A 0.76 kg battery pack, 52 mm wide, 150 long and 44 high, lies on a rover's floor and is held by two of these parts, one near each end. They must keep it from lifting, shifting sideways or sliding out, even when the rover is carried on its side (7.5 N). With the front one removed, the pack slides out under the other; the front one presses on it through a 3 mm foam pad. From the pack's centreline and the floor, rails stand at ±49 mm and a plastic sheet hangs at 50 mm. Two 2.6 mm leads leave the front end face at 12 and 19 mm to one side, 34 mm up. Indoors; 200 a year.

Both ends can share one part if its roof suits both duties. The roof is 46 mm above the floor inside: 2 mm of air over the sliding end, and 1 mm of squeeze on the 3 mm pad at the other.

It is a hat section, 24 mm wide, in 1.5 mm 5052-H32. The legs leave 0.5 mm on each side of the pack. The feet reach 46 mm from the middle, 3 mm short of the rails, and carry holes for clinch nuts, so it is screwed from below where there is room. Its top is at 47.5 mm, under the plastic sheet.

A tab folds down over the pack's end face and stops it lengthwise. It is 18 mm wide, so its edge at 9 mm misses the nearer lead by 1.7 mm.

After laser cutting, the feet are folded before the legs. The strap is small and stiff enough to tumble, and is then powder coated.

The model, in CadQuery:

```python
"""Battery strap. A hat over one end of the battery, with a tab down its end face at +y. The pack slides freely under the rear one; the front one has the pad and clamps it."""

import cadquery as cq

SIDES = (1, -1)
CLINCH_HOLE = {3: 4.2, 4: 5.4}  # self-clinching nuts and standoffs
SHEET = 1.5
BEND_R = 2
OUTER_R = BEND_R + SHEET
BATTERY = (52, 150, 44)
STRAP_W, STRAP_X, STRAP_SCREW_X, STRAP_TAB, PAD_T, PAD_SQUEEZE = 24, 46, 38.5, (18, 16), 3, 1
STRAP_H = BATTERY[2] + PAD_T - PAD_SQUEEZE

mid = SHEET / 2
leg = BATTERY[0] / 2 + 0.5 + mid

# Hat: half of the folded section, mirrored
hat = (
    cq.Workplane("XZ")
    .moveTo(0, STRAP_H + SHEET)
    .hLineTo(leg + mid - OUTER_R)
    .tangentArcPoint((OUTER_R, -OUTER_R))
    .vLineTo(SHEET + BEND_R)
    .tangentArcPoint((BEND_R, -BEND_R))
    .hLineTo(STRAP_X)
    .vLineTo(0)
    .hLineTo(leg - mid + OUTER_R)
    .tangentArcPoint((-OUTER_R, OUTER_R))
    .vLineTo(STRAP_H - BEND_R)
    .tangentArcPoint((-BEND_R, BEND_R))
    .hLineTo(0)
    .mirrorY()
    .extrude(STRAP_W / 2, both=True)
)

# Tab: from the top of the hat down the end face of the battery
tab = (
    cq.Workplane("YZ")
    .moveTo(0, STRAP_H + SHEET)
    .hLineTo(STRAP_W / 2)
    .tangentArcPoint((OUTER_R, -OUTER_R))
    .vLineTo(STRAP_H + mid - STRAP_TAB[1])
    .hLine(-SHEET)
    .vLineTo(STRAP_H - BEND_R)
    .tangentArcPoint((-BEND_R, BEND_R))
    .hLineTo(0)
    .close()
    .extrude(STRAP_TAB[0] / 2, both=True)
)

screw_holes = (
    cq.Workplane("XY")
    .pushPoints([(side * STRAP_SCREW_X, 0) for side in SIDES])
    .circle(CLINCH_HOLE[4] / 2)
    .extrude(2 * SHEET, both=True)
)

result = hat.union(tab).cut(screw_holes)
```
